A load cell must hang from the frame of a wrist scale by its rear end only. Design the piece between them. Datum: the frame's underside on the tool's axis, z up, y to the rear.

- Frame: M3 screws come down at (±5, ±7) and reach 4.5 mm below the datum. Two 2 mm dowels at (0, -9) and (0, 12) lie half in the frame, 3 mm below the datum.
- Cell: 15 h9 wide, 46 long, centred on the axis, top at z = -6.5. Its rear end has M3 threads, 8 deep, at (±4, 18.5). It must be held square.
- Gauge potting stands 0.6 mm above the cell for 11 mm either side of the axis. The free front end moves 0.2 mm up and down.
- Stop screws, M3, come down on the cell at (±6, -18.5).

The worst load is 35 N, up or down, along the axis. It works dry, inside a sealed housing. Ten a year.

The bracket may touch the cell only at its fixed end. It is a plate 5 mm thick with a 1.5 mm pad that begins at y = 15. In front of the pad it clears the cell by 1.5 mm, which leaves 0.7 mm over the potting at full travel.

Two cheeks, 2 mm high and 15.05 mm apart, hold the cell square. Their mouths are chamfered so the cell finds its way in. The plate is 19 mm wide and ends at y = -12, clear of the stop screws.

The load's line passes between the four frame screws. Where the pad begins, 35 N x 15 mm bends a 19 x 5 mm section: 525 / 79 = 6.6 MPa. At the sunk screw heads it stays below twice that, still little for 6061-T6.

The cell's screw heads are sunk 3.3 mm into the top, because that face lies against the frame. The dowel holes stop 1.5 mm short, so the dowels cannot drop on to the cell. It is milled from above and below, then tumbled.

CAD program (FreeCAD, mm):

```python
"""Fixed bracket."""

import FreeCAD as App
import Part
from FreeCAD import Vector

M3 = 3
M3_CLEAR = 3.4
M3_COUNTERBORE = 6
M3_HEAD_ROOM = 3.3
DOWEL_D = 2
DOWEL_FLOOR = 1.5
LEAD_IN = 0.4
CELL_L = 46
CELL_W = 15
CELL_SCREW_X = 4
CELL_SCREW_Y = 18.5
PAD_H, PAD_Y = 1.5, 15  # the bracket touches the cell only beyond PAD_Y
CHEEK_H, CHEEK_SPAN = 2, CELL_W + 0.05  # the cell's rear end lies between two cheeks, which keep it square
BRACKET_W, BRACKET_T, BRACKET_END = 19, 5, 24
FIXED_FRONT, FIXED_SCREW_X, FIXED_SCREW_Y, FIXED_DOWEL_YS = -12, 5, 7, (-9, 12)
BRACKET_R = 1.5


def four(x, y):
    return [(x, -y), (x, y), (-x, y), (-x, -y)]


FIXED_SCREWS = four(FIXED_SCREW_X, FIXED_SCREW_Y)
FIXED_DOWELS = [(0, y) for y in FIXED_DOWEL_YS]
CELL_REAR = [(-CELL_SCREW_X, CELL_SCREW_Y), (CELL_SCREW_X, CELL_SCREW_Y)]


def cell_seat(floor, way):
    """The slot between a bracket's cheeks, with its lead-in: its floor's z, and 1 if it opens upward."""
    half = [(CHEEK_SPAN / 2, 0), (CHEEK_SPAN / 2, CHEEK_H - LEAD_IN), (CHEEK_SPAN / 2 + LEAD_IN, CHEEK_H)]
    points = [Vector(x, 0, floor + way * h) for x, h in half + [(-x, h) for x, h in reversed(half)]]
    return Part.Face(Part.makePolygon(points + points[:1]))


def hole(x, y, radius, depth):
    """A hole's cylinder, from the top face down."""
    return Part.makeCylinder(radius, depth, Vector(x, y, 0), Vector(0, 0, -1))


height = BRACKET_T + PAD_H + CHEEK_H
bracket = Part.makeBox(BRACKET_W, BRACKET_END - FIXED_FRONT, height, Vector(-BRACKET_W / 2, FIXED_FRONT, -height))
upright = [e for e in bracket.Edges if e.BoundBox.ZLength > height / 2]
bracket = bracket.makeFillet(BRACKET_R, upright)

bracket = bracket.cut(
    Part.makeBox(2 * BRACKET_W, CELL_L, PAD_H + CHEEK_H, Vector(-BRACKET_W, PAD_Y - CELL_L, -height))
)
slot = cell_seat(-BRACKET_T - PAD_H, -1).translated(Vector(0, -CELL_L, 0))
bracket = bracket.cut(slot.extrude(Vector(0, 2 * CELL_L, 0)))

holes = []
for x, y in CELL_REAR:
    holes.append(hole(x, y, M3_CLEAR / 2, 2 * height))
    holes.append(hole(x, y, M3_COUNTERBORE / 2, M3_HEAD_ROOM))
for x, y in FIXED_SCREWS:
    holes.append(hole(x, y, M3 / 2, 2 * height))
for x, y in FIXED_DOWELS:
    holes.append(hole(x, y, DOWEL_D / 2, BRACKET_T - DOWEL_FLOOR))

result = bracket.cut(holes).removeSplitter()
Part.show(result)
```
